- A cross-foot under an 80 kg motor; two share the weight.
- Sideways positions are from the middle of the bar, heights from the machine bed.
- Above: two round steel posts, 30 mm across, at ±42 mm. M8 screws from below run through them into the motor. Each post presses down with 200 N.
- Below: M10 bolts at ±127 mm. Some machines have a flat bed, others only a rail under each bolt.
- Room: 11.5 mm under the motor's casing, and 310 mm across.
- Oily floor.
- 4,000 a year.

Rails are the harder case, since the bar then spans from bolt to bolt. Each post stands 85 mm inside its bolt, so the moment is 200 N × 85 mm = 17 N m. Flat bar of 35 × 10 mm fits under the casing with 1.5 mm to spare. Even with the full countersink width taken out, its section modulus is about 250 mm³, so the stress is 68 MPa. S235 yields at 235 MPa.

A flat bed asks that nothing stand out below. The two M8 holes are therefore countersunk to 19.9 mm, which sinks the heads by 1 mm.

The bar is 278 mm long, which leaves 6 mm of steel beyond each 12 mm bolt hole. Those holes give M10 bolts 1 mm of play each way. Bright flat bar comes to thickness, so it is only sawn, drilled, countersunk, deburred and powder coated.

The part in FreeCAD (millimetres):

```python
"""Foot bar."""

import FreeCAD as App
import Part
from FreeCAD import Vector

CLEAR = {2.5: 2.9, 3: 3.4, 4: 4.5, 5: 5.5, 6: 6.6, 8: 9}
FOOT = (35, 278, 10)
FOOT_R = 1
FOOT_HOLE = 12
FOOT_HOLE_PITCH = 254
SPACER_Y = 42
FOOT_SCREW = (8, 35)
FOOT_SINK = 1

SUNK_HEAD = 2.24  # ISO 10642: the head's diameter over the thread's
FOOT_SINK_D = SUNK_HEAD * FOOT_SCREW[0] + 2 * FOOT_SINK

bar = Part.makeBox(*FOOT, Vector(-FOOT[0] / 2, -FOOT[1] / 2, 0))
long_edges = [e for e in bar.Edges if abs(e.Length - FOOT[1]) < 1e-6]
bar = bar.makeFillet(FOOT_R, long_edges)

for y in (-FOOT_HOLE_PITCH / 2, FOOT_HOLE_PITCH / 2):
    bar = bar.cut(Part.makeCylinder(FOOT_HOLE / 2, FOOT[2] + 2, Vector(0, y, -1)))

# 90 degree countersinks, open at the underside
sink_depth = (FOOT_SINK_D - CLEAR[8]) / 2
for y in (-SPACER_Y, SPACER_Y):
    bar = bar.cut(Part.makeCylinder(CLEAR[8] / 2, FOOT[2] + 2, Vector(0, y, -1)))
    bar = bar.cut(Part.makeCone(FOOT_SINK_D / 2, CLEAR[8] / 2, sink_depth, Vector(0, y, 0)))

result = bar
Part.show(result)
```
